Cooling water enters and leaves a reactor by two upright stainless risers, 260 mm apart, and each needs a level outlet with a male 2 NPT thread for the union of the plant's main. The riser is a pipe of 60.3 mm outside diameter with a wall of 8 mm, and a fitter must be able to reach the union and hold the outlet with a pipe wrench while tightening it. Up to 350 l/min pass at 3 bar, with a safety valve set to 4.5 bar, and 12 outlets are needed a year.

A 2 NPT thread needs a body of 60.3 mm, which is just the riser's own diameter. Set on directly, such a body would run out to the riser's sides and leave no edge to weld. So the inner end is turned down to a neck of 48.1 mm, which enters a bored seat in the riser, and the shoulder stays 10 mm clear of the riser's front for the weld. A 4 mm chamfer opens that corner further.

The end stands 140 mm from the riser's axis. Behind the 20 mm of thread, 76 mm of plain body give a pipe wrench its grip, so the union's torque is held there and not by the weld.

I turn it from hollow bar of 304L, which matches the riser, and leave the 40 mm bore as it comes. Water runs through it at 0.0058 m³/s / 0.00126 m² = 4.6 m/s, acceptable over so short a length. The neck keeps 4 mm of wall.

The part in OpenSCAD (millimetres):

```openscad
// Mains stub. z = 0 on the riser's axis. Its end is threaded 2 NPT, for the union of the plant's main.

$fn = 96;

PORT_PLAY = 0.2;
WATER_D = 60.3;
BRANCH_D = 48.3;
MAINS_NECK = 40;
MAINS_L = 140;
STUB_U = 17;
BRANCH_WAY = 40;
NECK_CHAMFER = 4;
END_CHAMFER = 1.5;

neck_r = (BRANCH_D - PORT_PLAY) / 2;
water_r = WATER_D / 2;
way_r = BRANCH_WAY / 2;

rotate_extrude()
    polygon([
        [way_r, STUB_U],
        [neck_r, STUB_U],
        [neck_r, MAINS_NECK],
        [water_r - NECK_CHAMFER, MAINS_NECK],
        [water_r, MAINS_NECK + NECK_CHAMFER],
        [water_r, MAINS_L - END_CHAMFER],
        [water_r - END_CHAMFER, MAINS_L],
        [way_r, MAINS_L]
    ]);
```
